Sensors of up to 30 kg ride in an aircraft's bay and need a platform to bolt to. Taking the platform's middle as datum, with x aft, it stands on three posts of 20 diameter with M6 threads, at x -135, y 0 and at x 130, y ±78. Sensor trays use M6 screws on a 50 × 100 mm grid, 50 along x, and a lens looks down through a clear 90 mm opening centred at x 70, y 0. The bay leaves 340 × 210 mm. At 3.8 g the load is 1,120 N, taken at the datum. Sensors are changed often, from above only. Ten a year.

Nobody can reach a nut under the platform, so the trays' screws need threads in the plate. Aluminium 6061 of 6 mm gives an M6 thread one diameter deep, and a flat plate is laser-cut, drilled and tapped without tooling.

Ten threads in two rows of five cover 200 mm of length, so trays of different lengths fit. The plate is 300 × 180 mm, which takes in all three posts; the post holes are 6.6 mm, for screws from above.

The weakest section crosses the lens opening at the row of threads at x 50, where about 87 mm of width remains. The rear posts carry 570 N, 80 mm away: 45.6 N m over 87 × 6² / 6 mm³ is 87 MPa, about a third of the yield. The nearest threads keep 6 mm of metal to the opening.

The model, in FreeCAD:

```python
"""Payload deck. Ten M6 holes take the payload."""

import FreeCAD as App
import Part
from FreeCAD import Vector

CLEAR = {2: 2.4, 3: 3.4, 4: 4.5, 5: 5.5, 6: 6.6, 8: 9, 12: 12.5}  # clearance holes by thread
PAYLOAD_DECK = (300, 180, 6)
PAYLOAD_X = 795
PAYLOAD_GRID = (50, 100)
PAYLOAD_POSTS = [(660, 0), (925, -78), (925, 78)]
WELL_X = 865
WELL_DECK = 90

length, width, thickness = PAYLOAD_DECK

deck = Part.makeBox(length, width, thickness, Vector(-length / 2, -width / 2, 0))
corners = [e for e in deck.Edges if abs(e.CenterOfMass.z - thickness / 2) < 1e-6]
deck = deck.makeFillet(10, corners)

holes = []
for i in range(5):
    for j in range(2):
        x = (i - 2) * PAYLOAD_GRID[0]
        y = (j - 0.5) * PAYLOAD_GRID[1]
        holes.append(Part.makeCylinder(3, thickness, Vector(x, y, 0)))
for x, y in PAYLOAD_POSTS:
    holes.append(Part.makeCylinder(CLEAR[6] / 2, thickness, Vector(x - PAYLOAD_X, y, 0)))
holes.append(Part.makeCylinder(WELL_DECK / 2, thickness, Vector(WELL_X - PAYLOAD_X, 0, 0)))

result = deck.cut(holes)
Part.show(result)
```
